- Patients hold this rail while a machine raises them and walks their legs; there is one on each side.
- Datum: the centre of the bracket that holds it, on the rail's level axis.
- Bracket: bore 30.2 mm, 44 mm deep. An M6 set screw enters from the outer side, 6 mm ahead of centre.
- A separate rear handle takes over in the same bore, 4 mm behind centre.
- A solid stainless spigot, 100 mm long and 0.3 mm thinner than the rail's bore, is bonded half into the rail and half into the handle. The set screw passes through the rail's wall and bears on it.
- A foam grip with a 30 mm bore covers the rail from 711 mm ahead to its front end.
- Hands need a level hold up to about 800 mm ahead, then a rising one for pulling up to stand.
- The machine's powered thighs move past the inner side of the rail. At the widest hip setting their covers come to about 28 mm from its axis.
- Load: 500 N down, 775 mm ahead.
- Bare hands, daily disinfectant. 200 a year, left and right.

This is a long cantilever. From the load to the bracket's front face is 775 − 22 = 753 mm, so the bending moment is 500 × 0.753 = 377 N·m.

Bore and grip set the outside at 30 mm, which leaves the wall to choose. With 4 mm the section modulus is 1,884 mm³ and the stress 200 MPa. I specify cold-drawn 304 tube that yields at 350 MPa or more; it also stands disinfectant without paint. A 2 mm wall would reach about 325 MPa, too near yield.

One bend of 43° at 60 mm radius, twice the tube's diameter, turns the front 160 mm upward for the pulling hold.

The tube has a 6.6 mm set-screw hole on both sides. It is otherwise symmetric about its upright plane, so the same rail fits left and right. After bending and drilling it is polished.

With its axis only 28 mm from the thigh covers, the rail stands too close to the legs. The grip is 45 mm across, so at the widest hip setting under 6 mm is left between it and the moving thigh cover, and fingers round the grip would be crushed. I therefore ask the bracket's designer for a bracket 45 mm longer, which carries the rail and the rear handle that much further out; the rail must not be fitted on the shorter one. Under the 500 N the longer bracket's root takes 500 × 0.045 = 22.5 N·m more. That leaves about 50 mm: 25 for the fingers and 25 free. The tube's shape and stress are the same on either bracket.

CAD program (build123d, mm):

```python
"""Handrail. The origin is on the level axis, 56 mm ahead of the bracket's centre; -Y points ahead and Z up."""

from build123d import *

HAND_D = 30
HAND_WALL = 4
HAND_BEND = 60
HAND_FRONT = -783
GRIP_RISE = 43
GRIP_LENGTH = 160
BRACKET_Y = 56
BRACKET_SET_SCREWS = (-6, 14)
HAND_JOINT = 4
METRIC = {3: (0.5, 3.4, 5.5, 2.5), 4: (0.7, 4.5, 7, 3), 5: (0.8, 5.5, 8.5, 4), 6: (1, 6.6, 10, 5), 8: (1.25, 9, 13, 6), 10: (1.5, 11, 16, 8)}
X = Vector(1, 0, 0)
Y = Vector(0, 1, 0)
CUT = Mode.SUBTRACT


def spot(origin, way, along=None):
    """A place on a face: its z points out of the face."""
    return Location(Plane(origin=origin, x_dir=along, z_dir=way)) if along else Location(Plane(origin=origin, z_dir=way))


def drill(spots, d, depth):
    with Locations(*spots):
        Cylinder(d / 2, depth, align=(Align.CENTER, Align.CENTER, Align.MAX), mode=CUT)


def clear(spots, m, depth, sink=0):
    """A clearance hole, counterbored for a cap head if sink is given."""
    drill(spots, METRIC[m][1], depth)
    if sink:
        drill(spots, METRIC[m][2] + 1, sink)


HANDRAIL_PATH = [Y * HAND_FRONT - Y.rotate(Axis.X, -GRIP_RISE) * GRIP_LENGTH, Y * HAND_FRONT, Y * (BRACKET_Y + HAND_JOINT - 0.25)]
points = HANDRAIL_PATH
screw = BRACKET_SET_SCREWS[0]
roll = 0

with BuildPart() as rail:
    with BuildLine():
        FilletPolyline(*points, radius=HAND_BEND)
    with BuildSketch(Plane(points[0], z_dir=points[1] - points[0])):
        Circle(HAND_D / 2)
        Circle(HAND_D / 2 - HAND_WALL, mode=CUT)
    sweep()
    clear([Rot(0, side * roll, 0) * spot((side * HAND_D / 2, BRACKET_Y + screw, 0), side * X) for side in (-1, 1)], 6, 2 * HAND_WALL)

result = rail.part
```
